One side of a laser head has a pocket with a mirror motor and loose leads. It needs a removable lid that also carries their connector. Origin: the head's first mirror, seen square to the lid; x forward, z up, mm.

- The housing's face is a pentagon with corners at (26.6, −11.9), (−11.4, 20), (−36, 20), (−36, −34) and (8, −34), rounded by 3.
- M3 threads, 7.5 deep: (−13, 15), (12, −21), (−32.5, −16).
- An O-ring lies in the housing's face, in a groove about 1 to 3 outside the pocket's edge, and must be squeezed flat by 0.35.
- Pocket corners: (−28, 9), (−15, 9), (6, −13), (6, −29.5), (−25, −29.5); it is 18 deep. The motor, 18 across, stands at (−4, −17.2).
- Connector: sealed, front mount, M10 × 0.75 thread, 7 long, with a nut 12 across flats and 2.5 thick inside; its place is free.
- Fume and dust outside. 300 a year.

With the O-ring's groove in the housing, the lid can be a flat sheet without any machining: 5052-H32, 1.9 mm thick, laser cut and tumbled. It follows the housing's outline, so no edge stands out.

The only real choice is the connector's place. Its nut measures 13.9 mm across corners and must lie within the pocket and clear of the motor. At (−19, 0) it keeps about 7 mm from the motor and more than 1 mm from the pocket's walls, and the leads have room to bend behind it. The hole is 10.2 mm for the M10 thread. It opens inside the O-ring, so the connector's own seal must close it. After lid and nut, 7 − 1.9 − 2.5 = 2.6 mm of thread are left.

The three screw holes are 3.4 mm and lie outside the seal, so they need no sealing of their own. An M3 × 8 screw finds 6 mm of thread.

CAD program (CadQuery, mm):

```python
"""Side lid, drawn flat: x runs forward, y is the brief's z, and z runs outward from the housing's face."""

from math import cos, radians, sin
import cadquery as cq

HEAD_TILT = 40
HEAD_BACK = -36
SIDE_FRONT = 28
SIDE_TOP = 8
SIDE_BOTTOM = -34
SIDE_REAR_TOP = 20
LID_T = 1.9
LID_SCREWS = [(-13, 15), (12, -21), (-32.5, -16)]
UPRIGHT = cq.Location((0, 0, 0), (0, 1, 0), HEAD_TILT)  # turns level and upright measures into the frame of the head, which hangs tilted


def upright(forward, up):
    """A point measured level and upright from the origin, as the brief's x, z."""
    x, _, z = (UPRIGHT * cq.Location((forward, 0, up))).toTuple()[0]
    return x, z


def on_tower_level(up, z):
    """Where a level face meets the line of that z."""
    return (up - z * cos(radians(HEAD_TILT))) / sin(radians(HEAD_TILT)), z


LID_SOCKET_AT = (-19, 0)


def side_outline():
    foot = (SIDE_FRONT + SIDE_BOTTOM * sin(radians(HEAD_TILT))) / cos(radians(HEAD_TILT))
    return [
        upright(SIDE_FRONT, SIDE_TOP),
        on_tower_level(SIDE_TOP, SIDE_REAR_TOP),
        (HEAD_BACK, SIDE_REAR_TOP),
        (HEAD_BACK, SIDE_BOTTOM),
        (foot, SIDE_BOTTOM),
    ]


def make_side_lid():
    return (
        cq.Workplane("XY")
        .polyline(side_outline())
        .close()
        .extrude(LID_T)
        .edges("|Z")
        .fillet(3)
        .faces(">Z")
        .workplane(origin=(0, 0, 0))
        .pushPoints(LID_SCREWS)
        .hole(2 * 1.7)
        .pushPoints([LID_SOCKET_AT])
        .hole(2 * 5.1)
    )


result = make_side_lid()
```
